This link is the first of two in an arm that carries a needle guide inside an MRI scanner. Its joint axes meet at P, 60° apart. Positions run outward from P along each axis.

First joint, 73.5° of travel:
- Ø6 axle; bearing inner rings touch the link at 38.1 and 48.6.
- A fixed stop key, 54° wide, 5.7 to 8.1 mm off the axis, reaches out to 41.6.
- A rubber brake sleeve, bore Ø10.5 with twelve inner keys, lies at 44.1 to 48.3.
- The fixed part reaches round this link's eye with a Ø19.2 bore from 38.1 to 43.9. A brake cover stands on it at 43.9.

Second joint, 86° of travel:
- The next link's eye, Ø18.4, turns at 40.5 to 45.5. Its stop slot is 140° long, 5.45 to 8.35 mm off the axis and 3.35 deep.
- A bearing Ø10 × 2.5 lies at 37.6 to 40.1.
- A brake cover stands at 45.9 on two Ø2.5 shoulder screws with M2 ends, 12.3 mm off the axis and 6.8 apart.

The second joint swings low over the skull; the links stay 6 mm or more off the bone. A knock puts up to 1.6 N m on the first stop and 1.5 N m on the second. No metal. Ten a year.

The two axes must meet at P, and ten a year rule out a mould. I print the link in resin on its side, then ream the hub, bearing seat and cover holes in one jig.

Between the joints it is an H section 12 mm wide with 2 mm flanges. A load off its plane twists it, so the web fills the inner channel but for 0.4 mm. At the first eye the web rises almost to the flanges' full depth.

The brake hub is one piece with the first eye: Ø10.4, with twelve flutes for the sleeve's keys. A curved slot in the eye's inner face takes the fixed stop key.

At the second joint a bridge 11.6 mm wide reaches round the next link's eye, 0.4 mm clear of it, and carries the cover. A brace out to 12.6 mm from the axis fills the notch between link and bridge. A 54° key stops the next link: 1.5 N m at 6.9 mm is 217 N, or 29 MPa on its 2.4 × 3.1 mm face.

The model, in build123d:

```python
"""Left lower passive link.

The origin is P, called RCM below. z runs out along the first joint's axis ("base"); the second's ("elbow") leans 60 degrees from it toward +x.
The liner is the brake sleeve. Sizes named for the encoding arm, encoder, foot or brake case belong to other parts.
"""

import math
from functools import cache
from build123d import *

LOWER_ARC, UPPER_ARC = 60, 60
BASE_R, PASSIVE_ELBOW_R, ENCODING_ELBOW_R = 38.5, 40.5, 43.9  # RCM to the inner face of the link that swings there
LINK_W = 12
WEB = 2
INNER_GROOVE = 0.4  # the web fills the H's inner channel but for this much, since the links work in torsion
LINK_FLAT, LINK_RISE = 9.6, 2.4  # a link runs straight past its eye, and swells between the eyes
WEB_RAMP = (14.5, 1.5)  # from here, along a lower link and up it, the web rises to the flanges' depth at the base eye
TRAVEL = {"passive base": (13.5, 87), "passive elbow": (61, 147), "encoding base": (15, 106), "encoding elbow": (55, 160)}  # a cone of 30; the encoding arm follows the guide 5 further
BRIDGE_AT = {"passive base": 180, "passive elbow": -88, "encoding base": -105, "encoding elbow": -72}
EYE_D, EYE_T, GAP = 18.4, 5, 0.4
OUTER, INNER = EYE_T + GAP, -EYE_T - GAP  # the faces that covers and cups stand on
LUG_X, LUG_W, LUG_SCREW_X, LUG_SCREW_Y = 15, 11.6, 12.3, 3.4
BRACE_R, BRACE_LAP, BRACE_INSET, BRACE_BEVEL = 12.6, 26, 0.5, 2  # a brace fills the notch between a lower link and its bridge, from this angle off either
FIT_D, FIT_THREAD = 2.5, 4  # two shoulder screws in reamed holes dowel each cover and cup: an axis misses the RCM by 0.1 at most
FIT_L = {"passive": 8, "encoding": 16}  # their shoulders
STOP_R, STOP_H, STOP_ARC = (5.7, 8.1), 3.1, 54
BEARING_BORE = 6
BEARING_W = 2.5
RACE_D, SEAT_D, SEAT_LIP_D = 6.9, 10, 8.8  # a push fit in H7, so that covers lift off
HUB_D = 10.4
FLUTES, FLUTE_D, FLUTE_DEPTH = 12, 1.6, 0.5  # they key the liner to its hub, with 3 MPa at 0.4 N m if the glue took none
RING_LOW = 0.2
BRAKE_ROOM_H = 4.7
COVER_LUG_H = 5.6
PITCH = {2: 0.4, 3: 0.5, 4: 0.7, 6: 1}  # ISO coarse threads
ENCODER_D = 15
CUP_D = 21
CUP_H = 11.4
CUP_STEP = 2.2
CUP_LUG_H = 3.6
EAR_AT = -125
EAR_R = 11.4
SET_SCREW_Z, SET_SCREW_AT = 3.2, 65
CLAMP_SCREW_Z = 7.7
CLAMP_SCREW_AT = (-20, 60)
FOOT_SCREWS = (Pos(20.5, 7.5, -2) * Rot(0, 0, 135) * Rot(0, 38, 0), Pos(14, 27, -1))
FOOT_SCREW_L = 12
FOOT_GRIP = 6
CASE_AXIS = 8
CASE_SCREWS = ((-22, -15.2), (-22, 15.2), (7, 15.2), (16, 15.2))
RAIL_H = 5
REAR_WALL = 16.5
NUT_BOSS_END = 28.5
SPINDLE_D = 6
ANCHOR_X = (-7.5, 9.5)
ANCHOR_TAPPED = 12


def sin(degrees):
    return math.sin(math.radians(degrees))


def cos(degrees):
    return math.cos(math.radians(degrees))


def polar(r, degrees):
    return r * cos(degrees), r * sin(degrees)


def spot(place, x=0, y=0, z=0):
    return (place * Pos(x, y, z)).position


def way(place, x=0, y=0, z=1):
    return (spot(place, x, y, z) - place.position).normalized()


FLIP = Rot(180, 0, 0)
ALONG_X = Rot(0, 90, 0)


def pin(place, d, z0, z1, mode=Mode.ADD):
    """A cylinder along the z of a place."""
    with Locations(place * Pos(0, 0, (z0 + z1) / 2)):
        Cylinder(d / 2, abs(z1 - z0), mode=mode)


def bore(place, d, z0, z1, lead=0):
    """A hole along the z of a place, with a lead-in at z0."""
    pin(place, d, z0, z1, Mode.SUBTRACT)
    if lead:
        turned(place, [(0, z0), (d / 2 + lead, z0), (d / 2, z0 + math.copysign(lead, z1 - z0)), (0, z0 + math.copysign(lead, z1 - z0))], Mode.SUBTRACT)


def block(place, xs, ys, zs, mode=Mode.ADD, corner=0):
    with BuildSketch(mode=Mode.PRIVATE) as plan:
        with Locations((sum(xs) / 2, sum(ys) / 2)):
            sizes = abs(xs[1] - xs[0]), abs(ys[1] - ys[0])
            RectangleRounded(*sizes, corner) if corner else Rectangle(*sizes)
    extrude(place * Pos(0, 0, min(zs)) * plan.sketch, abs(zs[1] - zs[0]), mode=mode)


def outline(points):
    """A closed sketch through (u, v) corners; a third number rounds that corner."""
    with BuildSketch(mode=Mode.PRIVATE) as drawn:
        with BuildLine():
            Polyline(*[p[:2] for p in points], close=True)
        make_face()
        for p in points:
            if len(p) > 2:
                fillet(drawn.vertices().sort_by_distance((*p[:2], 0))[0], p[2])
    return drawn.sketch


def turned(place, points, mode=Mode.ADD, arc=360):
    """A profile of (radius, z) revolved about the z of a place, from its x."""
    revolve(place * (Plane.XZ * outline(points)), Axis(place.position, way(place)), arc, mode=mode)


def joint_frame(axis, zero, r, name):
    return Plane(Vector(axis) * r, zero, axis).location * Rot(0, 0, BRIDGE_AT[name])


ELBOW_AXIS, ELBOW_FOLDED = (sin(LOWER_ARC), 0, cos(LOWER_ARC)), (-cos(LOWER_ARC), 0, sin(LOWER_ARC))
JOINT = {
    "passive base": joint_frame((1, 0, 0), (0, 0, 1), BASE_R, "passive base"),
    "encoding base": joint_frame((0, 1, 0), (0, 0, 1), BASE_R, "encoding base"),
    "passive elbow": joint_frame(ELBOW_AXIS, ELBOW_FOLDED, PASSIVE_ELBOW_R, "passive elbow"),
    "encoding elbow": joint_frame(ELBOW_AXIS, ELBOW_FOLDED, ENCODING_ELBOW_R, "encoding elbow"),
}
EYE = {
    "passive base": Pos(0, 0, BASE_R),
    "encoding base": Pos(0, 0, BASE_R),
    "passive elbow": Rot(0, UPPER_ARC, 0) * Pos(0, 0, PASSIVE_ELBOW_R) * Rot(0, 0, 180),
    "encoding elbow": Rot(0, UPPER_ARC, 0) * Pos(0, 0, ENCODING_ELBOW_R) * Rot(0, 0, 180),
}
LUG_SCREWS = [Pos(LUG_SCREW_X, y, 0) for y in (-LUG_SCREW_Y, LUG_SCREW_Y)]
EAR = Pos(*polar(EAR_R, EAR_AT))
HUB_END = EYE_T + GAP + BRAKE_ROOM_H  # from the link's inner face to the bearing beyond the brake
SET_SCREW = Rot(0, 0, SET_SCREW_AT) * Pos(0, 0, SET_SCREW_Z) * ALONG_X
CLAMP_SCREWS = [Rot(0, 0, turn) * Pos(0, 0, CLAMP_SCREW_Z) * ALONG_X for turn in CLAMP_SCREW_AT]
HUB = {"passive": (-GAP, HUB_END), "encoding": (OUTER, -HUB_END)}  # its two ends, the brake's last
FIT_END = {"passive": OUTER + COVER_LUG_H - FIT_L["passive"] - 0.3, "encoding": FIT_L["encoding"] - CUP_LUG_H - 2 * OUTER + 0.3}  # of the reamed holes in a bridge, and in a cover
CASE_LINE = Pos(0, 0, CASE_AXIS) * ALONG_X


def lug_taps(joint):
    return [(JOINT[joint] * screw, 2, FIT_END["passive"], FIT_END["passive"] - FIT_THREAD - 0.5, INNER) for screw in LUG_SCREWS]


def hub_taps(joint):
    return [(EYE[joint] * SET_SCREW, 2, EYE_D / 2, BEARING_BORE / 2 - 0.3, BEARING_BORE / 2 - 0.3)]


TAPS = {
    "base bar": lug_taps("passive base"),
    "lower passive link": lug_taps("passive elbow"),
    "lower encoding link": hub_taps("encoding base"),
    "upper encoding link": hub_taps("encoding elbow"),
    "encoding base cover": [(screw, 2, FIT_END["encoding"], COVER_LUG_H, COVER_LUG_H) for screw in LUG_SCREWS],
    "encoder cup": [(EAR, 2, CUP_H - CUP_STEP, 2, 2), *[(screw, 3, CUP_D / 2, ENCODER_D / 2 - 0.2, ENCODER_D / 2 - 0.2) for screw in CLAMP_SCREWS]],
    "skull foot": [(screw, 3, -FOOT_GRIP, -FOOT_SCREW_L - 1, -FOOT_SCREW_L - 3) for screw in FOOT_SCREWS],
    "brake case": [(CASE_LINE, SPINDLE_D, NUT_BOSS_END, REAR_WALL, REAR_WALL)],
    "tendon anchor": [(ALONG_X, 2, ANCHOR_X[1], ANCHOR_X[1] - ANCHOR_TAPPED + 0.6, ANCHOR_X[1] - ANCHOR_TAPPED - 0.4)],
    "brake case floor": [(Pos(x, y), 2, RAIL_H, 0, 0) for x, y in CASE_SCREWS],
}
TAPS["encoding elbow cover"] = TAPS["encoding base cover"]


def core_holes(name):
    for place, d, mouth, _, end in TAPS[name]:
        bore(place, d - PITCH[d], mouth + math.copysign(0.1, mouth - end), end)


def stop_sector(place, arc, play=0):
    """The key of a joint's stop or, with play, its slot; either lies about the -x of its place."""
    inner, outer = STOP_R[0] - play, STOP_R[1] + play
    section = [(inner, -GAP), (outer, -GAP), (outer, STOP_H + play), (inner, STOP_H + play)]
    turned(place * Rot(0, 0, 180 - arc / 2), section, Mode.SUBTRACT if play else Mode.ADD, arc)


def fixed_eye(name):
    """The half of a joint that stands still: an eye with the bridge that carries the cover or the cup over the swinging link."""
    place, encoding = JOINT[name], name.startswith("encoding")
    turned(place, [(0, INNER), (EYE_D / 2 - (0.4 if encoding else 1.3), INNER), (EYE_D / 2, INNER + (0.4 if encoding else 2.4)), (EYE_D / 2, -GAP), (0, -GAP)])
    block(place, (4, LUG_X), (-LUG_W / 2, LUG_W / 2), (INNER, OUTER), corner=2)
    bore(place, EYE_D + 2 * GAP, -GAP, OUTER)
    stop_sector(place * Rot(0, 0, sum(TRAVEL[name]) / 2 - BRIDGE_AT[name]), STOP_ARC)


def fixed_eye_holes(name):
    place = JOINT[name]
    if name.startswith("encoding"):
        bore(place, HUB_D + 0.5, -GAP, INNER, 0.2)
        for screw in LUG_SCREWS:
            bore(place * screw, FIT_D, OUTER, INNER)
    else:
        bore(place, SEAT_D, -GAP, -GAP - BEARING_W, 0.3)
        bore(place, SEAT_LIP_D, -GAP, INNER + (1.2 if name == "passive base" else 0))
        for screw in LUG_SCREWS:
            bore(place * screw, FIT_D, OUTER, FIT_END["passive"])
    if name == "passive elbow":  # the bridge is bevelled where it comes down to the skull
        extrude(place * (Plane.XZ * outline([(7.6, INNER), (LUG_X + 1, INNER), (LUG_X + 1, INNER + 4.6)])), LUG_W / 2 + 0.1, both=True, mode=Mode.SUBTRACT)


def flutes(play=0):
    """The plan of a hub's flutes or, less their play, of its liner's keys."""
    with BuildSketch(mode=Mode.PRIVATE) as plan:
        with PolarLocations(HUB_D / 2 - FLUTE_DEPTH + FLUTE_D / 2, FLUTES):
            Circle(FLUTE_D / 2 - play)
    return plan.sketch


def brake_face(name):
    """The face that a joint's cover stands on, with z into the cover."""
    return Pos(0, 0, INNER) * FLIP if name.startswith("encoding") else Pos(0, 0, OUTER)


def swinging_eye(name):
    """The half that swings: an eye with its brake hub, outward on the passive arm and inward on the encoding arm."""
    place, encoding, edge = EYE[name], name.startswith("encoding"), EYE_D / 2
    turned(place, [(0, 0), (edge - 0.3, 0), (edge, 0.3), (edge, EYE_T - 0.3), (edge - 0.3, EYE_T), (0, EYE_T)])
    hub = place * FLIP if encoding else place * Pos(0, 0, EYE_T)
    end = HUB_END if encoding else HUB_END - EYE_T
    turned(hub, [(0, 0), (HUB_D / 2, 0), (HUB_D / 2, end - 0.6), (HUB_D / 2 - 0.3, end - 0.3), (RACE_D / 2 + 0.4, end - 0.3), (RACE_D / 2 + 0.4, end), (0, end)])
    pin(place, RACE_D + 0.8, *((EYE_T, OUTER) if encoding else (-GAP, 0)))


def swinging_eye_holes(name):
    place, (low, high) = EYE[name], TRAVEL[name]
    stop_sector(place, high - low + STOP_ARC + 0.4, play=0.25)
    bore(place, BEARING_BORE, *HUB[name.split()[0]], 0.3)
    extrude(place * brake_face(name) * Pos(0, 0, RING_LOW) * flutes(), BRAKE_ROOM_H, mode=Mode.SUBTRACT)


def h_bar(flange, web, width):
    """An H section from the side views of its flanges and its web."""
    with BuildPart(mode=Mode.PRIVATE) as side:
        extrude(Plane.XZ * flange, WEB / 2, both=True)
        fillet(side.edges().filter_by(lambda e: abs(e.center().Y) > WEB / 4), 0.5)
    with Locations((0, (width - WEB) / 2), (0, (WEB - width) / 2)):
        add(side.part)
    extrude(Plane.XZ * web, (width - WEB) / 2, both=True)


def on_axis(angle, r, x):
    """In a link's side view: r out along the axis that leans by angle, and x from there toward larger angles."""
    return r * sin(angle) + x * cos(angle), r * cos(angle) - x * sin(angle)


def lower_link_side(elbow_r, low, high, rise_low, rise_high):
    """A strip of a lower link's side view, from low to high above its eyes' inner faces."""
    with BuildSketch(mode=Mode.PRIVATE) as view:
        with BuildLine():
            ends = []
            for level, rise in ((low, rise_low), (high, rise_high)):
                r0, r1 = BASE_R + level, elbow_r + INNER + level
                ends.append((on_axis(0, r0, 4), on_axis(LOWER_ARC, r1, -4)))
                start, end = on_axis(0, r0, LINK_FLAT), on_axis(LOWER_ARC, r1, -LINK_FLAT)
                Line(ends[-1][0], start)
                ThreePointArc(start, on_axis(LOWER_ARC / 2, (r0 + r1) / 2 + rise, 0), end)
                Line(end, ends[-1][1])
            Line(ends[0][0], ends[1][0])
            Line(ends[0][1], ends[1][1])
        make_face()
    return view.sketch


def lower_link(arm, elbow_r):
    flange = lower_link_side(elbow_r, 0.05, EYE_T - 0.05, 0, LINK_RISE)
    web = lower_link_side(elbow_r, INNER_GROOVE, (EYE_T + WEB) / 2, 0, 0.75 * LINK_RISE)
    ramp = outline([(4, 0.2), (LINK_FLAT, 0.2), WEB_RAMP, (LINK_FLAT, EYE_T - 0.2), (4, EYE_T - 0.2)])
    rim, low = EYE_D / 2, INNER + BRACE_INSET
    brace = [(rim - 2, low), (BRACE_R - BRACE_BEVEL, low), (BRACE_R, low + BRACE_BEVEL), (BRACE_R, -GAP - BRACE_INSET), (rim + 1, -GAP), (rim - 2, -GAP)]
    with BuildPart() as link:
        h_bar(flange, web, LINK_W)
        extrude(Pos(0, 0, BASE_R) * (Plane.XZ * ramp), (LINK_W - WEB) / 2, both=True)
        swinging_eye(arm + " base")
        fixed_eye(arm + " elbow")
        turned(JOINT[arm + " elbow"] * Rot(0, 0, BRACE_LAP), brace, arc=-BRIDGE_AT[arm + " elbow"] - 2 * BRACE_LAP)
        swinging_eye_holes(arm + " base")
        fixed_eye_holes(arm + " elbow")
        core_holes(f"lower {arm} link")
    return link.part


@cache
def make_left_lower_passive_link():
    return lower_link("passive", PASSIVE_ELBOW_R)


result = make_left_lower_passive_link()
```
